Design the arm that carries one motor of a 15 inch quadcopter, for two of its four corners (800 a year). From the craft's centre in mm, the motor's axis stands at (202.5, 210). The motor has a 44 mm base, 6 mm thick, tapped for four M4 x 10 screws on a 30 mm circle, at 45 degrees to the arm, and three cooling slots, 6 mm wide on a 15.5 mm radius and 28 degrees long between end centres, at the tip and both sides; its shaft screw, 5.7 mm across, turns 1.5 mm below the mounting face. The root is clamped between two flat plates that end 235 mm short of the motor, with an M4 bolt at (32, 36), M3 screws at (18, 35) and (15.25, 15.25), and 4 mm spring pins at (6, 25.5) and (23, 7). Each root keeps to its own quadrant. A foam foot, 30 x 18 mm, sits underneath, 35 mm inboard. The motor pulls up with 83 N, and mass counts.

Bending decides this piece: 83 N on a 235 mm lever is 19.5 N m at the clamp. I mill it from 10 mm 7075-T6 plate, 23.6 mm wide.

Solid, it would weigh about 224 g. Pockets from below bring that to about 126 g, leaving a 1.5 mm top skin and side walls that grow from 2 mm near the motor to about 3.4 mm toward the root. A zigzag rib, 1.6 mm thick, ties the walls against twist. At 200 mm from the motor the skin and walls see about 113 MPa, against a yield near 500. Pocket corners of 3 mm radius let a 5 mm cutter pass.

Under the motor a 6 mm recess leaves 4 mm of plate, so the M4 x 10 screws fill the base's 6 mm of thread and their heads stay inside. The foot gets a recess of the same depth with 0.2 mm of play. A 12 mm hole clears the shaft screw, and three slots continue the motor's air passages. The root's inner edges stop 0.15 mm inside its quadrant.

CAD program (CadQuery, mm):

```python
"""Arm. The origin lies on the motor's axis, at the arm's underside; x (u) runs outward along the arm, y (v) across it, z up."""

import math
import cadquery as cq

MOTOR_X, MOTOR_Y = 202.5, 210
PAD_L = 30
PAD_W = 18
PAD_AT = -35
PAD_PLAY = 0.2
ARM_T = 10
RECESS = 6  # depth of the recesses for the pad and for the motor's screw heads
M3_CLEAR = 3.4
M4_CLEAR = 4.5
STACK = 30.5  # the 30.5 mm M3 square of FPV boards
ARM_BOLT = (32, 36)
ROOT_PINS = ((6, 25.5), (23, 7))  # two spring pins locate each root and pass its shear into both plates
PIN_D = 4
MID_POST = (18, 35)
ARM_ANGLE, ARM_W = 45.5, 23.6
ARM_PAD = [(-24, ARM_W / 2, 6), (-11, 22, 10), (5, 22, 14), (36, 7, 5)]  # u, v, corner radius
ARM_FLARE_END = [(-190, ARM_W / 2, 200), (-241, 15, 80)]
ARM_FLARE_SIDE = [(-247, -15, 60), (-218, -ARM_W / 2, 100)]
ROOT_GAP, ROOT_END, ROOT_SIDE, ROOT_NOSE = 0.15, 28, 24, 21  # the four roots nest, just clear of each other
ARM_SHAFT_HOLE = 12
ARM_SKIN, RIB_T, POCKET_R = 1.5, 1.6, 3  # pockets under the arm leave a skin, two walls and a zigzag rib against twist
TRUSS_AT, TRUSS_PITCH, TRUSS_HALF = -52, 26, (10.6, 10.4, 10.1, 9.8, 9.5, 9.2, 9.2, 10.2)  # the rib's corners; the walls thicken toward the root
MOTOR_RECESS = [(-17.5, 13.6), (-10.1, 19.5), (4.3, 19.5), (33.5, 5.4)]  # u, v
ROOT_POCKET = [(11, 26), (27.5, 12), (37.5, 27), (26, 30)]  # x, y
MOTOR_PCD = 30  # 30 x 30 cross pattern, M4
BASE_SLOT_R, BASE_SLOT_W, BASE_SLOT_ARC = 15.5, 6, 28


def polar(radius, angle):
    return radius * math.cos(math.radians(angle)), radius * math.sin(math.radians(angle))


def on_arm(x, y):
    """A point measured from the craft's centre, in the coordinates of this arm."""
    dx, dy = x - MOTOR_X, y - MOTOR_Y
    c, s = polar(1, ARM_ANGLE)
    return dx * c + dy * s, dy * c - dx * s


def outline(corners):
    """A closed wire inside corners given as x, y, radius."""
    points = [cq.Vector(x, y, 0) for x, y, _ in corners]
    arcs = []
    for i, (_, _, radius) in enumerate(corners):
        corner = points[i]
        back = (points[i - 1] - corner).normalized()
        ahead = (points[(i + 1) % len(points)] - corner).normalized()
        half = back.getAngle(ahead) / 2
        reach = radius / math.tan(half)
        middle = corner + (back + ahead).normalized() * (radius / math.sin(half) - radius)
        arcs.append((corner + back * reach, middle, corner + ahead * reach))

    path = cq.Workplane("XY").moveTo(arcs[-1][2].x, arcs[-1][2].y)
    for start, middle, end in arcs:
        path = path.lineTo(start.x, start.y).threePointArc((middle.x, middle.y), (end.x, end.y))
    return path.close()


MOTOR_HOLES = [polar(MOTOR_PCD / 2, 45 + 90 * k) for k in range(4)]


def arm_pockets():
    """The triangles between the turns of the rib, and one pocket amid the root's bolts."""
    depth = ARM_T - ARM_SKIN
    turns = [(TRUSS_AT - k * TRUSS_PITCH, (-1) ** k * half) for k, half in enumerate(TRUSS_HALF)]
    corners = [(turns[0][0], -turns[0][1]), *turns, (turns[-1][0], -turns[-1][1])]
    pockets = outline([(*on_arm(x, y), POCKET_R) for x, y in ROOT_POCKET]).extrude(depth)
    for triangle in zip(corners, corners[1:], corners[2:]):
        bay = (
            cq.Workplane("XY")
            .polyline(list(triangle))
            .close()
            .offset2D(-RIB_T / 2)
            .extrude(depth)
            .edges("|Z")
            .fillet(POCKET_R)
        )
        pockets = pockets.union(bay)
    return pockets


def cooling_slots():
    inner, outer = BASE_SLOT_R - BASE_SLOT_W / 2, BASE_SLOT_R + BASE_SLOT_W / 2
    slots = cq.Workplane("XY")
    for middle in (-90, 0, 90):
        start, end = middle - BASE_SLOT_ARC / 2, middle + BASE_SLOT_ARC / 2
        slots = (
            slots.moveTo(*polar(outer, start))
            .threePointArc(polar(outer, middle), polar(outer, end))
            .threePointArc(
                tuple(a + b for a, b in zip(polar(BASE_SLOT_R, end), polar(BASE_SLOT_W / 2, end + 90))),
                polar(inner, end),
            )
            .threePointArc(polar(inner, middle), polar(inner, start))
            .threePointArc(
                tuple(a + b for a, b in zip(polar(BASE_SLOT_R, start), polar(BASE_SLOT_W / 2, start - 90))),
                polar(outer, start),
            )
            .close()
        )
    return slots.extrude(ARM_T)


root = [(*on_arm(x, y), 1) for x, y in ((ROOT_GAP, ROOT_END), (ROOT_GAP, ROOT_NOSE), (ROOT_NOSE, ROOT_GAP), (ROOT_SIDE, ROOT_GAP))]
holes = (
    cq.Workplane("XY")
    .circle(ARM_SHAFT_HOLE / 2)
    .extrude(ARM_T)
    .pushPoints([*MOTOR_HOLES, on_arm(*ARM_BOLT)])
    .circle(M4_CLEAR / 2)
    .extrude(ARM_T)
    .pushPoints([on_arm(*MID_POST), on_arm(STACK / 2, STACK / 2)])
    .circle(M3_CLEAR / 2)
    .extrude(ARM_T)
    .pushPoints([on_arm(*pin) for pin in ROOT_PINS])
    .circle(PIN_D / 2)
    .extrude(ARM_T)
)
motor_recess = outline(
    [(u, -v, POCKET_R) for u, v in MOTOR_RECESS] + [(u, v, POCKET_R) for u, v in MOTOR_RECESS[::-1]]
).extrude(RECESS)
pad_recess = (
    cq.Workplane("XY")
    .center(PAD_AT, 0)
    .rect(PAD_L + 2 * PAD_PLAY, PAD_W + 2 * PAD_PLAY)
    .extrude(RECESS)
    .edges("|Z")
    .fillet(POCKET_R)
)

arm = (
    outline(ARM_PAD[::-1] + ARM_FLARE_END + root + ARM_FLARE_SIDE + [(u, -v, r) for u, v, r in ARM_PAD])
    .extrude(ARM_T)
    .cut(holes)
    .cut(cooling_slots())
    .cut(arm_pockets())
    .cut(motor_recess)
    .cut(pad_recess)
)

result = arm
```
